The closing piece of a relief valve for food lines, with the stem that guides it. Zero is the seat plane, up is positive.

The seat is a ring, 42 to 57 mm across, with its edges rounded by 0.5. Sealing is by a rubber ring on a 48 mm circle, 8.5 wide at its back and about 7 at its front, its back 4 above the seat plane; its 3 mm bead stands 0.5 below. Metal must stop on the seat outside the rubber, and flow must not pull the rubber out.

The stem slides in a 20.3 mm bush and a seal with a 19.4 mm lip, from 39.5 up. It meets a 20 mm shaft at 73, which has a 14.5 mm pilot bore, 11 deep, then an M14 x 2 thread to 34 deep. Spanners are 17 mm, and the stud is tightened to 20 Nm, with thread locker.

It rises 20, below a cap at 39.5, and goes in through a 72 mm bore. Push 1.05 kN shut and 1.6 kN fully lifted, pull 1.5 kN; 140 °C steam. 1,000 a year.

Disc and stem are one piece of 316 stainless, turned and polished, so there is no joint in the product.

The rubber sits in a dovetail groove, 6.2 mm wide at the mouth and 8.2 mm at its floor, 4 mm deep. Outside it a flat ring stops on the seat. Inside it the face lies 1 mm deeper, which leaves the squeezed rubber room to bulge. A skirt beyond the seat hangs 2 mm lower.

The disc is 70 mm, to pass the 72 mm bore. Its back is a cone up to the hub, so most product runs off.

The stem ends in a 14.45 mm pilot, which centres it in the shaft, and an M14 stud with 16 mm of thread. The thread relief is the weakest section. Tightening to 20 Nm stretches it with about 7.1 kN: on 95 mm² that is 75 MPa, or about 100 MPa with the twist. The pull of 1.5 kN adds at most 16 MPa. It holds, as 316 yields at about 205 MPa cold and 160 MPa at 140 °C. Flats for the 17 mm spanner run out in 30 degree ramps, and the stem's end is coned, so the seal's lip slides on unhurt.

The part in FreeCAD (millimetres):

```python
"""Plug."""

from math import radians, tan

import FreeCAD as App
import Part
from FreeCAD import Vector

FIT = 0.1
ROD_LEAD_IN = (1, 2.5)
STEM_R, STEM_L = 10, 73
DISC_R, DISC_RIM, DISC_HUB_R, DISC_H = 35, 2.5, 18, 11.5
SKIRT_R, SKIRT_H = 29.5, 2
SEAL_R, SEAL_MOUTH, SEAL_DEPTH, DOVETAIL = 24, 6.2, 4, 76
SEAL_ROOM = 1
FLATS, FLATS_L, FLATS_RAMP = 17, 7, 30  # the flats run out in a ramp, up which the seals slide
PILOT_R = 7.25
PILOT_L = 10
STUD_D = 14
STUD_L = 30
STUD_RELIEF = 4
STUD_UNDERCUT = 1.5


def outline(*corners):
    """A half section to revolve about Z, through corners (r, z)."""
    # drawn in the YZ plane, so that the seam meets the spanner flats
    points = [Vector(0, r, z) for r, z in corners]
    return Part.Face(Part.makePolygon(points + points[:1]))


def circle_at(shape, r, z):
    """Picks the circular edge of radius r at height z."""
    return [e for e in shape.Edges
            if isinstance(e.Curve, Part.Circle)
            and abs(e.Curve.Radius - r) < 1e-4 and abs(e.Curve.Center.z - z) < 1e-4]


def spanner_flats(z):
    """What is milled off the rod on both sides of the joint, at z, between plug and shaft."""
    flat, end = FLATS / 2, FLATS_L + FLATS / 2 / tan(radians(FLATS_RAMP))
    corners = [(flat, z + FLATS_L), (flat, z - FLATS_L), (FLATS, z - end), (FLATS, z + end)]
    points = [Vector(-STEM_R, y, h) for y, h in corners]
    side = Part.Face(Part.makePolygon(points + points[:1])).extrude(Vector(2 * STEM_R, 0, 0))
    return side.fuse(side.mirror(Vector(0, 0, 0), Vector(0, 1, 0)))


def dovetail(z):
    """The inner and the outer flank of the seat seal's groove at height z."""
    half = SEAL_MOUTH / 2 + z / tan(radians(DOVETAIL))
    return (SEAL_R - half, z), (SEAL_R + half, z)


pilot, end = PILOT_R - FIT / 4, STEM_L + STUD_L
relief_r = STUD_D / 2 - STUD_UNDERCUT

plug = outline(
    (0, SEAL_ROOM), (SEAL_R, SEAL_ROOM), (SEAL_R, 0), (SKIRT_R, 0), (SKIRT_R + SKIRT_H, -SKIRT_H),
    (DISC_R, -SKIRT_H), (DISC_R, DISC_RIM), (DISC_HUB_R, DISC_H),
    (STEM_R, DISC_H), (STEM_R, STEM_L - ROD_LEAD_IN[1]), (STEM_R - ROD_LEAD_IN[0], STEM_L),
    (pilot, STEM_L), (pilot, STEM_L + PILOT_L), (relief_r, STEM_L + PILOT_L),
    (relief_r, STEM_L + PILOT_L + STUD_RELIEF), (STUD_D / 2, STEM_L + PILOT_L + STUD_RELIEF),
    (STUD_D / 2, end - STUD_UNDERCUT), (STUD_D / 2 - STUD_UNDERCUT, end), (0, end),
).revolve(Vector(0, 0, 0), Vector(0, 0, 1), 360)
plug = plug.makeFillet(0.5, circle_at(plug, DISC_R, -SKIRT_H))
plug = plug.makeFillet(2, circle_at(plug, DISC_R, DISC_RIM))
plug = plug.makeFillet(6, circle_at(plug, DISC_HUB_R, DISC_H))
plug = plug.makeFillet(4.5, circle_at(plug, STEM_R, DISC_H))

groove = outline(*dovetail(0), *dovetail(SEAL_DEPTH)[::-1]).revolve(Vector(0, 0, 0), Vector(0, 0, 1), 360)

result = plug.cut(groove).cut(spanner_flats(STEM_L))
Part.show(result)
```
